A servo motor needs its rear end closed by a part that carries the rear bearing and houses the brake. Heights are from the joint with the stator tube.
- Tube: eight-sided, 172 mm across flats, bore 150 mm, four M6 threads on a 164 mm circle.
- Bearing 6205 (52 × 15 mm), free to slide, with a 2 mm wave spring behind it.
- Brake: 116 mm across, 36 mm high, 64 N m, pilot 44 mm, three M5 screws on a 104 mm circle. Plugs on top of it stand 16 mm high.
- Resolver, centred in the brake: within a few hundredths of the bearing's axis.
- Flat cap: eight M5 screws on a 167 mm circle, ±26° from the flats' middles.
- A split cable frame, 66 × 32 mm, sits on one flat, 52 mm up, held by two M4 screws 54 mm apart; 24 × 16 mm plugs pass through.
- Winding leads and earth end beside the brake. Hosed down; 3,000 a year.

Bearing, brake and resolver have to share one axis, so I put the seats of the first two in one piece, and the brake centres the resolver. It is a sand casting in A356: the eight-sided outside comes from the mould, and the deep pocket should too. The model's blank is solid, and cutting the whole pocket from it would make 2.3 kg of chips. So the pattern needs a core, 136 mm across and ending 19 mm above the joint, which leaves 3 mm to turn. The spigot, the 52.02 mm bearing seat and the 44 mm brake pilot are fine-turned in one chucking, which keeps them true to each other.

The bearing sits in a floor that rises 16 mm above the joint, with the brake on its other side. With the 4 mm spigot the floor is 20 mm thick: 15 + 2 mm for bearing and spring, and 3 mm for the brake's pilot. Above it the room is 142 mm across, and the height follows from its contents: 16 + 36 + 16 = 68 mm, so I make it 70. The tie screws pass down the corners, where there is metal outside the room, with their heads sunk below the cap. A 44 × 24 mm window under the cable frame lets the plugs through. A 10 mm hole takes the winding's leads, and an M5 thread the earth screw. Against the hose, the joint with the tube is set in flange sealant, the cap lies on a gasket, and the cable frame brings its own seal.

The model, in build123d:

```python
"""Large shield."""

import math
from collections import namedtuple
from dataclasses import dataclass
from build123d import *

DRAFT = 1.5
LEAD_IN = 0.8
CLOSE_PLAY = 0.02  # the spigot is this much under the tube's bore; the tie screws draw it in if it comes out tight
SEAT_FIT = 0.02  # the seat is this much over the bearing, which slides in it
WAVE_SPRING = (44, 51, 2)
BEARINGS = {"6207": (35, 72, 17), "6006": (30, 55, 13), "6205": (25, 52, 15), "NJ205": (25, 52, 15), "HK1512": (15, 21, 12), "32928": (140, 190, 32), "32924": (120, 165, 29), "32918": (90, 125, 23), "22210": (50, 90, 23)}
Size = namedtuple("Size", "flats corners pilot circle bolt tie tie_r stator core bearing nose room brake o_ring plug_r lead")
LARGE = Size(172, 184, 130, 210, 10, 6, 82, 150, 42, "6207", 30, 142, 116, 100, 52, 3.4)  # phase leads of 4 mm2
SPIGOT_H = 4
SHIELD_H = 70
SHIELD_WALL = 16
CAP_H = 12
BRAKE_H = 36
BRAKE_PILOT = (44, 2.8)
GLAND = (66, 32, 7)
GLAND_WINDOW = (44, 24, 8)
GLAND_Z = 52
CAP_SCREW_ANGLE = 26
TERMINAL, EARTH_ANGLE = (8.5, 1.7, 15.75, 4.8), 210  # palm, its thickness, reach, tube


def polar(r, angle, about=(0, 0)):
    return about[0] + r * math.cos(math.radians(angle)), about[1] + r * math.sin(math.radians(angle))


def bearing_to(a, b):
    return math.degrees(math.atan2(b[1] - a[1], b[0] - a[0]))


def circle_of(d, count, start=0):
    return [polar(d / 2, start + 360 * k / count) for k in range(count)]


def four(x, y):
    return [(x, y), (-x, y), (-x, -y), (x, -y)]


def looking(x_dir, z_dir):
    return lambda x=0, y=0, z=0: Plane((x, y, z), x_dir, z_dir)


top, under = looking((1, 0, 0), (0, 0, 1)), looking((1, 0, 0), (0, 0, -1))


def on(plane, at=(0, 0), rise=0, turn=0):
    """A plane parallel to another, moved and turned within it."""
    return Plane(plane.location * Pos(*at, rise) * Rot(0, 0, turn))


def flipped(plane):
    return Plane(plane.origin, plane.x_dir, -plane.z_dir)


def rounded(corners):
    """An outline as the circles that it runs round, anticlockwise; a hollow corner's radius is negative."""
    if sum(a[0] * b[1] - a[1] * b[0] for a, b in zip(corners, [*corners[1:], corners[0]])) < 0:
        corners = corners[::-1]
    circles = []
    for before, corner, after in zip([corners[-1], *corners], corners, [*corners[1:], corners[0]]):
        at, r = Vector(corner[:2]), corner[2] if len(corner) > 2 else 0
        a, b = (Vector(before[:2]) - at).normalized(), (Vector(after[:2]) - at).normalized()
        centre = at + (a + b) * (r / abs(a.cross(b).Z)) if r else at
        circles.append((centre.X, centre.Y, math.copysign(r, b.cross(a).Z)))
    return circles


def oblong(w, h, r, at=(0, 0)):
    if 2 * r == h:
        return [(at[0] + s * (w - h) / 2, at[1], r) for s in (1, -1)]
    return [(at[0] + x, at[1] + y, r) for x, y in four(w / 2 - r, h / 2 - r)]


def arcs(outline):
    """Start, middle, end and radius of each arc of an outline; straight lines join them."""
    normals = [bearing_to(a, b) - math.degrees(math.acos((a[2] - b[2]) / math.dist(a[:2], b[:2]))) for a, b in zip(outline, [*outline[1:], outline[0]])]
    found = []
    for (x, y, r), start, end in zip(outline, [normals[-1], *normals], normals):
        sweep = (end - start) % 360 if r > 0 else -((start - end) % 360)
        found.append((*(polar(r, start + sweep * f, (x, y)) for f in (0, 0.5, 1)), r))
    return found


def sketch(outline):
    with BuildSketch() as drawn:
        if len(outline) == 1:
            with Locations(outline[0][:2]):
                Circle(outline[0][2])
        else:
            with BuildLine():
                bends = arcs(outline)
                for (start, middle, end, r), following in zip(bends, [*bends[1:], bends[0]]):
                    if r:
                        ThreePointArc(start, middle, end)
                    Line(end, following[0])
            make_face()
    face = drawn.face()
    return face if face.normal_at().Z > 0 else -face


def pad(outline, plane, height, edge=0, draft=DRAFT):
    """An outline raised from a plane (sunk, if the height is negative) with draft and a rounded edge."""
    face = plane * (sketch(outline) if height > 0 else -sketch(outline))
    with BuildPart() as raised:
        extrude(face, abs(height), taper=draft)
        if edge:
            fillet(raised.faces().sort_by(Axis(plane.origin, face.normal_at()))[-1].edges(), edge)
    return raised.part


def prism(outline, plane, height, edge=0):
    return pad(outline, plane, height, edge, 0)


def turned(profile, plane=Plane.XY):
    """A profile revolved about the plane's normal."""
    with BuildPart() as body:
        revolve(plane.location * (Plane.XZ * sketch(rounded(profile))), Axis(plane.origin, plane.z_dir))
    return body.part


def stepped(start, steps, edge=0.5):
    """Profile of a shaft from its steps (diameter, up to), with every outer corner chamfered."""
    profile, sizes = [(0, start)], [0, *(d for d, _ in steps), 0]
    for k, (d, end) in enumerate(steps):
        r = d / 2
        profile += [(r - edge, start), (r, start + edge)] if d > sizes[k] + 2 * edge else [(r, start)]
        profile += [(r, end - edge), (r - edge, end)] if d > sizes[k + 2] + 2 * edge else [(r, end)]
        start = end
    return [*profile, (0, start)]


def remove(*solids):
    add(list(solids), mode=Mode.SUBTRACT)


PITCH = {3: 0.5, 4: 0.7, 5: 0.8, 6: 1, 8: 1.25, 10: 1.5, 12: 1.75, 16: 2, 20: 2.5, 24: 3}
CLEARANCE = {3: 3.4, 4: 4.5, 5: 5.5, 6: 6.6, 8: 9, 10: 11, 12: 13.5, 16: 17.5, 20: 22}
HEAD = {3: (5.5, 2.5), 4: (7, 3), 5: (8.5, 4), 6: (10, 5), 8: (13, 6), 10: (16, 8), 12: (18, 10), 16: (24, 14), 20: (30, 17)}  # ISO 4762: head, key
DRILL_POINT = 0.18
CENTRE = ((0, 0),)


@dataclass
class Holes:
    """Holes below a plane: drilled, tapped to a depth or reamed, with a counterbore (diameter, height) above it."""
    name: str
    plane: Plane
    points: list
    d: float
    depth: float
    thread: float = 0
    pitch: float = 0
    reamed: bool = False
    counterbore: tuple = ()
    point: float = DRILL_POINT

    @property
    def drill(self):
        return round(self.d - self.pitch + 0.01, 1) if self.thread else round(self.d - (0.2 if self.d < 13 else 0.5), 1) if self.reamed else self.d

    @property
    def drill_depth(self):
        return self.depth + 2 * self.reamed

    def solids(self):
        r, full = self.drill / 2, self.thread or self.reamed * self.depth
        mouth = [(0, self.counterbore[1]), (self.counterbore[0] / 2, self.counterbore[1]), (self.counterbore[0] / 2, 0)] if self.counterbore else [(0, 0)]
        sized = [(self.d / 2, 0), (self.d / 2, -full), (r, -full)] if full else [(r, 0)]
        tool = turned([*mouth, *sized, (r, -self.drill_depth), (0, -self.drill_depth - self.point * self.drill)])
        return [on(self.plane, at).location * tool for at in self.points]


def tapped(name, plane, points, d, thread, pitch=0, counterbore=()):
    pitch = pitch or PITCH[d]
    return Holes(name, plane, points, d, thread + math.ceil(2 * pitch), thread, pitch, counterbore=counterbore)


@dataclass
class Seat:
    """A bore below a plane, in steps (diameter, depth), each with a lead-in."""
    name: str
    plane: Plane
    steps: list

    def solids(self):
        profile, level = [(0, 0)], 0
        for d, depth in self.steps:
            profile += [(d / 2 + LEAD_IN, -level), (d / 2, -level - LEAD_IN), (d / 2, -depth)]
            level = depth
        return [turned([*profile, (0, -level)], self.plane)]


@dataclass
class Pocket:
    """An oblong (length, width, corner radius) milled below a plane."""
    name: str
    plane: Plane
    size: tuple
    depth: float

    def solids(self):
        return [prism(oblong(*self.size), self.plane, -self.depth)]


@dataclass
class Bolting:
    """Socket screws of class 12.9, set with thread-locker, through a grip into tapped holes. Its plane is the joint face, and looks toward the heads."""
    name: str
    d: int
    length: int
    grip: float
    points: list
    dowel: tuple = ()
    slot: str = ""  # the piece, "tapped" or "clear", in which the dowel enters a radial slot; it is pressed into the other

    def dowel_hole(self, plane, side):
        if side == self.slot:
            return [Pocket(f"{self.name} dowel slot", on(plane, self.dowel), DOWEL_SLOT, DOWEL[1] / 2 + 1)]
        sliding = side == "clear" and not self.slot
        return [Holes(f"{self.name} dowel", plane, [self.dowel], DOWEL[0] + 0.02 * sliding, DOWEL[1] / 2 + sliding, reamed=True)] if self.dowel else []

    def tapped(self, plane=Plane.XY, through=0):
        return [tapped(f"{self.name} threads", plane, self.points, self.d, through or math.ceil(self.length - self.grip + 1.5 * PITCH[self.d])), *self.dowel_hole(plane, "tapped")]

    def clear(self, plane=Plane.XY, sunk=0):
        counterbore = (math.ceil(HEAD[self.d][0] * 1.08), sunk) if sunk else ()
        return [Holes(f"{self.name} holes", plane.offset(self.grip), self.points, CLEARANCE[self.d], self.grip + 0.5, counterbore=counterbore), *self.dowel_hole(flipped(plane), "clear")]

    def threads(self, plane=Plane.XY):
        depth = self.tapped()[0].thread
        return [{"male": False, "d": self.d, "pitch": PITCH[self.d], "from": on(plane, at).origin, "to": on(plane, at, -depth).origin} for at in self.points]


def machine(features):
    if features:
        remove(*(solid for feature in features for solid in feature.solids()))


DOWEL = (8, 20)
DOWEL_SLOT = (10, 8.06, 4.03)  # this part has no dowels
EARTH_BOLT = Bolting("earth screw", 5, 12, TERMINAL[1], CENTRE)
GLAND_BOLTS = Bolting("gland", 4, 20, 14.5, [(0, -27), (0, 27)])


def front_ties(size):
    return Bolting("front tie", size.tie, 25, 13, circle_of(2 * size.tie_r, 4, 45))


def rear_ties(size, shield=SHIELD_H):
    length = 5 * round(shield / 5) + 10
    return Bolting("rear tie", size.tie, length, length - 17, front_ties(size).points)


def octagon(size):
    long, short = size.flats / 2, size.corners / math.sqrt(2) - size.flats / 2
    return [(*polar(math.hypot(long, short), quarter + side * bearing_to((0, 0), (long, short))), 6) for quarter in (0, 90, 180, 270) for side in (-1, 1)]


def cap_bolts(size, rim=CAP_H):
    return Bolting("cap", 5, 20 if rim == CAP_H else 12, rim - 2, [at for side in (-1, 1) for at in circle_of(2 * size.tie_r + 3, 4, side * CAP_SCREW_ANGLE)])


def brake_bolts(size):
    return Bolting("brake", 5, 40, BRAKE_H - 6, circle_of(size.brake - 12, 3))


def lead_hole(size):
    return 0, -(size.room + size.brake) / 4


def earth_face(size):
    return on(top(z=SHIELD_WALL), polar(-lead_hole(size)[1], EARTH_ANGLE), turn=EARTH_ANGLE + 90)


def gland_face(size):
    return Plane((size.flats / 2 - 2.5, 0, GLAND_Z), (0, 0, -1), (1, 0, 0))


def gland_ports(plane, depth):
    across, seat = on(plane, turn=90), (GLAND[0] + 6, GLAND[1] + 8, GLAND[2] + 1)
    return [Pocket("gland seat", across.offset(3), seat, 3), Pocket("gland window", across, GLAND_WINDOW, depth), *GLAND_BOLTS.tapped(plane)]


def shield_casting(size, height=SHIELD_H):
    with BuildPart() as shield:
        add(pad(rounded(octagon(size)), top(), height))
        add(turned(stepped(-SPIGOT_H, [(size.stator - CLOSE_PLAY, 1)], LEAD_IN)))
    return shield.part


def shield_cuts(size, ports, height=SHIELD_H):
    return [Seat("bearing seat", under(z=-SPIGOT_H), [(BEARINGS["6205"][1] + SEAT_FIT, BEARINGS["6205"][2] + WAVE_SPRING[2]), (BRAKE_PILOT[0], SPIGOT_H + SHIELD_WALL + 1)]),
            Seat("brake room", top(z=height), [(size.room, height - SHIELD_WALL)]),
            Holes("lead hole", top(z=SHIELD_WALL), [lead_hole(size)], 10, SHIELD_WALL + SPIGOT_H + 1), *brake_bolts(size).tapped(top(z=SHIELD_WALL)),
            *EARTH_BOLT.tapped(flipped(earth_face(size).offset(-SHIELD_WALL - SPIGOT_H)), SHIELD_WALL + SPIGOT_H + 1),
            *rear_ties(size, height).clear(sunk=8), *cap_bolts(size).tapped(top(z=height)), *gland_ports(gland_face(size), 17) * ports]


blank = shield_casting(LARGE)
features = shield_cuts(LARGE, True)

with BuildPart() as piece:
    add(blank)
    machine(features)

result = piece.part
```
